At each boom tip of a spraying drone a two-part housing holds a spinning-disc atomiser, and this is the right half, split on the upright plane through boom and disc; 400 are needed a year. From the disc's centre, the 28 mm boom ends 211 mm inboard and 105 mm up, rising outward by 7 degrees. The disc's motor is 61 mm in diameter from 42 to 96 mm up, with M4 threads in its side at 56 and 80 mm, and a valve hangs 135 mm inboard by a 16 mm square neck, whose flange and lip grip a wall 86 mm up with 3.1 mm between them. A hose and a lead pass from the boom's open end to valve and motor; the housing must not turn or slip on the boom at 16,000 rpm, and lives in pesticide mist.

Slipping is the danger, so the halves must squeeze the boom and not each other. Each stops 0.3 mm short of the middle plane, which leaves a 0.6 mm gap for the screws to pull on. A half collar 57 mm long takes the tube. Three M4 ears stand round it, 23 mm from the boom's axis, and a fourth screw is sunk in a deep cup in the neck.

The boom's end stands 8 mm past the collar, in a hollow neck where hose and lead can turn down. A half barrel wraps the motor, and two side screws fix it there. The neck's floor is 2.5 mm thick, and a square notch in it traps the valve between flange and lip.

This shape, with thin walls, suits injection moulding at 400 a year. Glass-filled nylon keeps the collar stiff. Walls are 2.5 mm and ears 3.2 mm, and the sides are drafted away from the split.

The model, in FreeCAD:

```python
"""Outer shell right."""

from math import cos, radians, sin, tan

import FreeCAD as App
import Part
from FreeCAD import Vector

X, Y, Z = Vector(1, 0, 0), Vector(0, 1, 0), Vector(0, 0, 1)
boom_rise = 7
boom_d = 28
reach, nozzle_z = 1084, 2
outline = [(-220, 86, 10), (-225, 126, 10), (-186, 151, 25), (-75, 165, 25), (20, 116, 10), (20, 60), (-36, 60),
           (-50, 86, 12)]
start, end = 815, 872  # collar
valve_z = 86
valve_x, valve_neck, nozzle_screw_zs = -135, 16, (56, 80)
barrel_z, barrel_r, nozzle_wall, nozzle_half, seam, ear_t = 42, 33, 2.5, 23, 0.3, 3.5  # the halves stay apart, so that their screws squeeze the boom


def rounded_wire(corners, radii):
    """A chain of lines through corners, with a tangent arc at each corner that has a radius."""
    ends = []
    for k, (corner, r) in enumerate(zip(corners, radii)):
        if not r:
            ends.append((corner,))
            continue
        back = (corners[k - 1] - corner).normalize()
        on = (corners[(k + 1) % len(corners)] - corner).normalize()
        half = back.getAngle(on) / 2
        ends.append((corner + back * (r / tan(half)),
                     corner + (back + on).normalize() * (r / sin(half) - r),
                     corner + on * (r / tan(half))))
    edges = []
    for k, points in enumerate(ends):
        if len(points) == 3:
            edges.append(Part.Arc(*points).toShape())
        following = ends[(k + 1) % len(ends)][0]
        if (following - points[-1]).Length > 1e-6:
            edges.append(Part.LineSegment(points[-1], following).toShape())
    return Part.Wire(edges)


def turns_left(corners):
    return sum(a[0] * b[1] - b[0] * a[1] for a, b in zip(corners, corners[1:] + corners[:1])) > 0


def sketch(corners, at, across, up):
    """A wire through corners (u, v) or (u, v, radius), u along across and v along up."""
    if not turns_left(corners):
        corners = corners[::-1]
    return rounded_wire([at + across * c[0] + up * c[1] for c in corners], [c[2] if len(c) > 2 else 0 for c in corners])


def rect(w, h, r=0, u=0, v=0):
    return [(u + a * w / 2, v + b * h / 2, r) for a, b in ((1, 1), (-1, 1), (-1, -1), (1, -1))]


def inset(corners, by):
    """The outline moved inward, its radii following."""
    sense = 1 if turns_left(corners) else -1
    flat, smaller = [Vector(c[0], c[1], 0) for c in corners], []
    for k, c in enumerate(corners):
        a, b = [Z.cross(side).normalize() * sense for side in (flat[k] - flat[k - 1], flat[(k + 1) % len(flat)] - flat[k])]
        moved = flat[k] + (a + b) * (by / (1 + a.dot(b)))
        convex = 1 if a.cross(b).z * sense > 0 else -1
        smaller.append((moved.x, moved.y, c[2] - convex * by if len(c) > 2 and c[2] else 0))
    return smaller


def drafted(corners, depth, draft, at, across, up):
    """A pad toward -y whose sides lean in by the draft angle."""
    top = inset(corners, depth * tan(radians(draft)))
    return Part.makeLoft([sketch(corners, at, across, up), sketch(top, at - Y * depth, across, up)], True, True)


def turned(profile, at=Vector(0, 0, 0), axis=Z):
    """Revolves the profile (radius, distance along the axis)."""
    across = X if abs(axis.x) < 1e-9 else Z.cross(axis).normalize()
    return Part.Face(sketch(profile, at, across, axis)).revolve(at, axis, 360)


def nozzle_neck(wall=0):
    """Half of the neck, drafted and bevelled; with wall, the room inside it."""
    steps = ((0, wall), (nozzle_half - 6 - 0.4 * wall, wall + 0.6), (nozzle_half - wall, 6.6 + 0.4 * wall))
    return Part.makeLoft([sketch(inset(outline, by), Vector(0, -depth, 0), X, Z) for depth, by in steps], True, True)


def joined(first, *others):
    for other in others:
        first = first.fuse(other).removeSplitter()
    return first


# The boom's axis, seen from the nozzle's disc
boom_at = Vector(-reach, 0, -nozzle_z)
boom_dir = Vector(cos(radians(boom_rise)), 0, sin(radians(boom_rise)))
boom_up = Vector(-sin(radians(boom_rise)), 0, cos(radians(boom_rise)))

# Nozzle bolts
cup = Vector(-85, 0, 138)
ears = [boom_at + boom_up * (side * (boom_d / 2 + 9)) + boom_dir * s for s, side in ((826, -1), (850, -1), (838, 1))]

atomiser_r = barrel_r - nozzle_wall

# Nozzle room
room = joined(
    nozzle_neck(nozzle_wall),
    turned([(0, barrel_z - 3), (atomiser_r, barrel_z - 1), (atomiser_r, 110, 7.5), (0, 117.5)]),
    turned([(0, start - 9), (boom_d / 2 + 0.02, start - 7), (boom_d / 2 + 0.02, end + 4), (0, end + 6)], boom_at, boom_dir),
    drafted(rect(valve_neck + 0.4, 10, 0, valve_x, valve_z + 1), valve_neck / 2 + 0.1, 1, Vector(0, 0, 0), X, Z),
)
room = room.cut(turned([(0, -1), (8.4, -1), (9.2, nozzle_half), (0, nozzle_half)], cup, -Y))

# Shell
shell = joined(
    nozzle_neck(),
    turned([(0, barrel_z), (atomiser_r - 0.5, barrel_z), (barrel_r, barrel_z + 0.6), (barrel_r, 112, 10), (0, 120)]),
    turned([(0, start - 3), (boom_d / 2 + nozzle_wall, start), (boom_d / 2 + nozzle_wall, end), (0, end + 3)], boom_at, boom_dir),
    *[drafted(rect(16, 16, 4), ear_t, 3, p, boom_dir, boom_up) for p in ears],
)
shell = shell.cut(room)
shell = shell.cut(turned([(0, 0), (2.25, 0), (2.3, ear_t), (6, ear_t, 0.5), (6.7, nozzle_half), (0, nozzle_half)], cup, -Y))
for p in ears:
    shell = shell.cut(turned([(0, 0), (2.25, 0), (2.3, ear_t), (0, ear_t)], p, -Y))
for z in nozzle_screw_zs:
    shell = shell.cut(Part.makeCylinder(4.5 / 2, 4, Vector(0, -barrel_r, z), Y))
shell = shell.cut(Part.makeBox(400, 100, 300, Vector(-320, -seam, -50)))

result = shell.removeSplitter()
Part.show(result)
```
